A floor robot looks for stairs with pairs of infrared lamps and receivers that face straight down through twin shafts. Design the optical plug for one shaft.

- The shafts of a pair are 8 mm apart, centre to centre.
- The plug's underside lies 18 above the floor.
- At that height the shaft measures 7.41 x 6.21, the 6.21 measured toward its twin, and narrows 0.6 degrees per side upward. Its two corners nearest the twin have a radius of 1, the other two 2.5.
- Below a height of 17.5 the two shafts are one opening, about 8 x 14.8, which ends at the chassis' underside. Its mouth is slanted along the 8: it lies 10 above the floor on the side of the robot's middle, where the underside is flat, and about 14 on the far side.
- Lamp and receiver must see the same spot on the floor, and as little as possible of each other's spot at a drop of 40.
- It goes in from below and keeps dust out.
- Six per robot, 600,000 a year. It must not be possible to fit it the wrong way round.

For both beams to meet on the floor, each must bend inward by atan(4 / 18) = 12.5 degrees. A plain window can't do that; a prism can.

Clear polycarbonate has an index of about 1.585. With a flat underside and a top sloped 20 degrees, a vertical ray leaves at 12 degrees, and the beams cross within a millimetre of the floor. At a drop of 40 mm their centres are about 17 mm apart, so little light returns.

The prism is thick toward its twin, since light bends toward the thick side. It rises from 1.2 mm at the thin edge to about 3.4.

In plan it is about 7.2 x 6.0 mm, 0.12 mm clear of the shaft on each side for adhesive, with the same taper. It copies the shaft's two rounder corners, so it doesn't enter turned round. Upside down, with its thick side still toward the twin, it would enter but for the lip described below, which strikes the wall between the shafts first. Without the lip, the light would then bend by 12.8 degrees, and the beams cross about 1.5 mm above the floor. Injection moulding forms the optical faces without polishing each piece.

Nothing inside the shaft stops the lens at its height: a plain prism can slide about 5.5 mm too far up before it wedges at its corners, where the clearance is only 0.08 mm. So a lip hangs from the thick side and reaches about 0.5 mm under the wall between the two shafts, which ends 17.5 mm above the floor. With the chassis upside down, the lens rests on this lip while the adhesive sets, and needs no fixture. Its clearance lets it tilt by about 4 degrees at most, which changes the bend by less than 0.2 degrees.

The lip is 4 mm wide and ends 1.3 mm below the lens's underside, well inside the opening. Its own underside is flat too, so light that passes straight through it bends like the rest. It shades a strip 0.3 mm wide beside it, under 3% of the lens. The lips of lamp and receiver stay 0.8 mm apart, and as the light runs steeply, hardly any crosses from one to the other.

CAD program (CadQuery, mm):

```python
"""Cliff lens. Thick toward its twin: the two beams cross on the floor and part below it, so that a step sends little light back.
Its underside lies at z = 0, which is 18 above the floor in the robot; only its lip hangs lower."""

import math
import cadquery as cq

WALL = 2
DRAFT, RIB_DRAFT = 1, 0.6
FLOOR_Z = 10  # the chassis' underside, above the room's floor; the shaft measures SHAFT_SIZE 1 below it
SHAFT_SIZE = (7.6, 6.4)
LENS_Z = 18
LENS_WEDGE, LENS_EDGE, SHAFT_KEY_R = 20, 1.2, 2.5  # a cliff lens is a prism; turned round, it doesn't enter its shaft
SHAFT_WALL_Z = 17.5  # the wall between the twin shafts ends here, above the room's floor
LIP, LIP_T = (-2, 2, -3.6, -2.2), 0.8  # it meets the end of that wall, and so sets the lens's height


def tan(angle):
    return math.tan(math.radians(angle))


def pad(area, z1, draft=DRAFT):
    """The area (x0, x1, y0, y1) at z = 0, extruded to z1 and narrowing on the way."""
    x0, x1, y0, y1 = area
    prism = (
        cq.Workplane("XY")
        .center((x0 + x1) / 2, (y0 + y1) / 2)
        .rect(x1 - x0, y1 - y0)
        .extrude(abs(z1), taper=draft)
    )
    return prism if z1 > 0 else prism.mirror("XY")


def cliff_shaft(more, z1):
    """A cliff sensor's shaft, with a margin. Its twin lies toward -y, and the two corners away from it are rounder."""
    x, y = SHAFT_SIZE[0] / 2 + more, SHAFT_SIZE[1] / 2 + more
    return (
        pad((-x, x, -y, y), z1, draft=RIB_DRAFT)
        .edges("not #Z").edges("<Y").fillet(1 + more)
        .edges("not #Z").edges(">Y").fillet(SHAFT_KEY_R + more)
    )


narrowed = (LENS_Z - FLOOR_Z + 1) * tan(RIB_DRAFT) + 0.12
edge_y = SHAFT_SIZE[1] / 2 - narrowed
wedge = (
    cq.Workplane("YZ")
    .polyline([
        (-edge_y - 1, -1),
        (edge_y + 1, -1),
        (edge_y + 1, LENS_EDGE - tan(LENS_WEDGE)),
        (-edge_y - 1, LENS_EDGE + (2 * edge_y + 1) * tan(LENS_WEDGE)),
    ])
    .close()
    .extrude(SHAFT_SIZE[0], both=True)
)
lip_top = SHAFT_WALL_Z - LENS_Z

result = (
    cliff_shaft(-narrowed, 2 * WALL)
    .intersect(wedge)
    .union(pad(LIP, lip_top - LIP_T))
    .cut(pad((2 * LIP[0], 2 * LIP[1], 2 * LIP[2], -edge_y), lip_top, draft=RIB_DRAFT))  # room for the wall
)
```
